- Closes a small gear case and carries one bearing of each of its two shafts.
- Datum: gear axis (0,0), on the joint face. The pinion's axis is at (−39.6,−39.6).
- Bearings: gear 52 × 7 mm, needing 0.2 mm end play; pinion 37 × 7 mm. The motor's shaft locates the pinion endwise, so its bearing must float.
- A 40 mm sleeve passes out through the gear's bearing. A 20 mm washer and a screw sit on the pinion's end.
- The case has M5 threads at (−40,20) (20,−40) (−73,−73) (−74,−12), and 5 mm dowels, 11 mm proud, at (−54,6) and (6,−54). Their spacing scatters by ±0.04 mm.
- Case edge: (35,35) (−40,35) (−84,−9) (−84,−84) (−5,−84) (35,−44), corners rounded.
- Peak load: 0.9 kN on each bearing.
- Grease is put in through the cover, near the pinion. 400 a year.

The gears mesh properly only if both bearing seats line up with those in the case. I mill the cover from 12 mm 6061 and cut both seats and the dowel features in one set-up.

Two round dowel holes would bind when the spacing strays by 0.04 mm. One hole is therefore round and locates the cover. The other is a slot, 7 mm long and 5.03 mm wide, that points at the first. It gives 1 mm each way along the line and still stops the cover turning.

The gear's seat is 7.2 mm deep and the pinion's 7.5 mm, for the play and the float. At least 4.5 mm stays behind each bearing as a lip, with openings of 48 and 33 mm for the sleeve and the end washer. Between the seats at least 10.5 mm of metal remains. An M6 hole at (−58.7,−20.5) opens into the pinion's room for grease and is shut with a screw.

The part in CadQuery (millimetres):

```python
"""Case cover. One dowel locates it in a reamed hole, and the other clocks it in a slot."""

import math
import cadquery as cq

END_PLAY = 0.2
MODULE = 2
GEAR_TEETH = 27
PINION_TEETH = 29
MOTOR_ANGLE = 225  # the motor hangs behind and below the axle
CENTRES = MODULE * (GEAR_TEETH + PINION_TEETH) / 2
PINION_AT = (CENTRES * math.cos(math.radians(MOTOR_ANGLE)), CENTRES * math.sin(math.radians(MOTOR_ANGLE)))
CASE_COVER_T = 12
CASE_BEARING, PINION_BEARING = (40, 52, 7), (25, 37, 7)  # 61808-2RS and 61805-2RS
COVER_SEAT = CASE_BEARING[2] + END_PLAY
PINION_SEAT = PINION_BEARING[2] + 0.5  # the gearbox's shaft locates the pinion, so both its bearings float
CASE_SCREWS, CASE_DOWELS = [(-40, 20), (20, -40), (-73, -73), (-74, -12)], [(-54, 6), (6, -54)]
DOWEL_SLOT_L, DOWEL_SLOT_PLAY = 7, 0.03  # in the case's cover, for the second dowel
CLEARANCE = {3: 3.4, 4: 4.5, 5: 5.5, 6: 6.6, 8: 9}
LEAD_IN = 0.5


def polar(radius, angle, at=(0, 0)):
    return at[0] + radius * math.cos(math.radians(angle)), at[1] + radius * math.sin(math.radians(angle))


def seat(at, d, depth):
    """A bore with a lead-in."""
    return (
        cq.Workplane("XZ", origin=(at[0], at[1], 0))
        .polyline([(0, 0), (d / 2 + LEAD_IN, 0), (d / 2, LEAD_IN), (d / 2, depth), (0, depth)])
        .close()
        .revolve(360, (0, 0, 0), (0, 1, 0))
    )


DOWEL_D = 5

# corners (x, y, radius)
CASE_OUTLINE = [(35, 35, 35), (-40, 35, 20), (-84, -9, 12), (-84, -84, 14), (-5, -84, 20), (35, -44, 15)]

CASE_LIP_D = 48
PINION_LIP_D = 33
COVER_SEATS = [((0, 0), CASE_BEARING[1], COVER_SEAT, CASE_LIP_D), (PINION_AT, PINION_BEARING[1], PINION_SEAT, PINION_LIP_D)]
FILLER_AT = polar(27, MOTOR_ANGLE - 90, PINION_AT)

cover = cq.Workplane("XY").polyline([(x, y) for x, y, _ in CASE_OUTLINE]).close().extrude(CASE_COVER_T)
for x, y, radius in CASE_OUTLINE:
    cover = cover.edges(cq.selectors.NearestToPointSelector((x, y, CASE_COVER_T / 2))).fillet(radius)

for at, d, depth, lip in COVER_SEATS:
    cover = cover.cut(seat(at, d, depth))
    cover = cover.faces(">Z").workplane(origin=(0, 0, 0)).pushPoints([at]).hole(lip)

# The slot points at the first dowel, so that the two dowels' distance may stray.
(x0, y0), (x1, y1) = CASE_DOWELS
slot_angle = math.degrees(math.atan2(y1 - y0, x1 - x0))

cover = (
    cover.faces(">Z")
    .workplane(origin=(0, 0, 0))
    .pushPoints([FILLER_AT])
    .hole(6)  # for grease, tapped M6
    .pushPoints(CASE_SCREWS)
    .hole(CLEARANCE[5])
    .pushPoints(CASE_DOWELS[:1])
    .hole(DOWEL_D)
    .pushPoints(CASE_DOWELS[1:])
    .slot2D(DOWEL_SLOT_L, DOWEL_D + DOWEL_SLOT_PLAY, slot_angle)
    .cutBlind(-CASE_COVER_T)
)

result = cover
```
